On top of a valve's switch box, a red beacon turns 90 degrees under a clear dome. Your part stands still between the two. It must let the red be seen from left and right on one route, and cover it on the other.

The datum is the box's flat top, on the beacon's axis. Beacon and dome are parts of spheres with a common centre 3.7 mm below that face. The beacon's outer radius is 29.3 mm and the dome's inner radius 31.7 mm. The beacon has two opposite wings, each 90 degrees wide, which point left and right on the first route. They are a thin shell, open between the wings, on a red hub about 13 mm wide, which stands on the axis from 9 mm above the datum up to the shell's crown. Either end of the turn may be trimmed by 5 degrees, and the signal should still be clear.

Two keys on the box's top, front and rear, are 5 mm wide and 1.5 mm high, and lie 29.4 to 31.1 mm from the axis.

It sees no load, only 0 to 50 °C and daylight. 3,000 a year.

Between beacon and dome there are 2.4 mm. The mask is a shell 1.6 mm thick on the same centre, which leaves 0.6 mm to the moving beacon and 0.2 mm to the dome. Black ABS gives the contrast to the red, and nothing here asks for a stronger plastic.

Two windows, 80 degrees wide, face left and right. The wings are 90 degrees wide, so they still all but fill the windows when an end is trimmed by 5 degrees. The walls between the windows are 100 degrees wide and cover the wings with the same margin on the other route. They can't cover a beacon that is red all over, though: on that route the gaps between the wings face the windows, and a red hub shows there, about 13 mm wide and 15 mm high, as do the insides of the wings at a slant. No wall of the mask can hide these, as the same windows must show the wings on the first route. The beacon's designer is therefore asked to mould the beacon in black ABS and to paint only the outer faces of its two wings red. Hub and insides are then black behind the windows, and the mask keeps its shape. With the beacon still red all over, the mask misses its need, so the beacon must be changed before the mask is made. The paint must stay under 0.1 mm thick, which leaves over 0.5 mm between beacon and mask.

The windows start 4 mm above the foot, so a closed ring joins the walls below, and a crown joins them on top. Two notches, 5.2 mm wide and 1.8 mm high, fit over the keys. The mask needs no screws: the dome lets it rise only 0.2 mm, and the keys are 1.5 mm high.

The sphere's centre lies below the foot, so the sides lean inward by about 7 degrees and leave the mould easily. The windows are cut along the same direction and need no slides.

The part in build123d (millimetres):

```python
"""Beacon mask."""

from math import cos, radians, sin
from build123d import *

GLASS_R = 33.7
GLASS_SINK = 3.7
WINDOW = 80
KEY_W = 5
KEY_H = 1.5
CUT = Mode.SUBTRACT
FRONT = Plane.XZ


def polar(r, angle):
    return r * cos(radians(angle)), r * sin(radians(angle))


def figure(points):
    """A face through corners (u, v) or (u, v, radius)."""
    with BuildSketch() as s:
        with BuildLine():
            Polyline([p[:2] for p in points], close=True)
        make_face()
        for r in {p[2] for p in points if len(p) == 3}:
            fillet([s.vertices().sort_by_distance((*p[:2], 0))[0] for p in points if p[2:] == (r,)], r)
    face = s.face()
    return face if face.normal_at().Z > 0 else -face


def prism(shape, z0, z1, plane=Plane.XY, mode=Mode.ADD, draft=0):
    """Feature: a sketch extruded from z0 to z1, narrowing by the draft."""
    for face in shape.faces():
        solid = extrude(face if face.normal_at().Z > 0 else -face, abs(z1 - z0), taper=draft, mode=Mode.PRIVATE)
        add(plane.offset(z0).location * (solid if z1 > z0 else solid.mirror(Plane.XY)), mode=mode)


def block(u0, u1, v0, v1, z0, z1, r=0, plane=Plane.XY, mode=Mode.ADD, draft=0):
    corners = [(u0, v0), (u1, v0), (u1, v1), (u0, v1)]
    prism(figure([(*c, r) for c in corners] if r else corners), z0, z1, plane, mode, draft)


def bulb(r, z0=0, mode=Mode.ADD):
    """Feature: what lies above z0 of a sphere about the dome's centre."""
    with BuildSketch(FRONT) as s:
        with Locations((0, -GLASS_SINK)):
            Circle(r)
        add(figure([(0, z0), (r, z0), (r, r), (0, r)]), mode=Mode.INTERSECT)
    revolve(s.sketch, Axis.Z, mode=mode)


def sectors(angle, z0, middles):
    """Feature: windows of a beacon shell."""
    for m in middles:
        prism(figure([(*polar(r, m + a), 1) for r, a in ((11, -angle / 2), (50, -angle / 2), (50, angle / 2), (11, angle / 2))]), z0, GLASS_R, mode=CUT, draft=-1.5)


MASK_ROOM = GLASS_R - 3.8


def key_notch(mode=Mode.ADD):
    block(-KEY_W / 2 - 0.1, KEY_W / 2 + 0.1, -GLASS_R, GLASS_R, 0, KEY_H + 0.3, mode=mode, draft=5)


with BuildPart() as p:
    bulb(MASK_ROOM + 1.6)
    key_notch(CUT)
    bulb(MASK_ROOM, mode=CUT)
    sectors(WINDOW, 4, (0, 180))

result = p.part
```
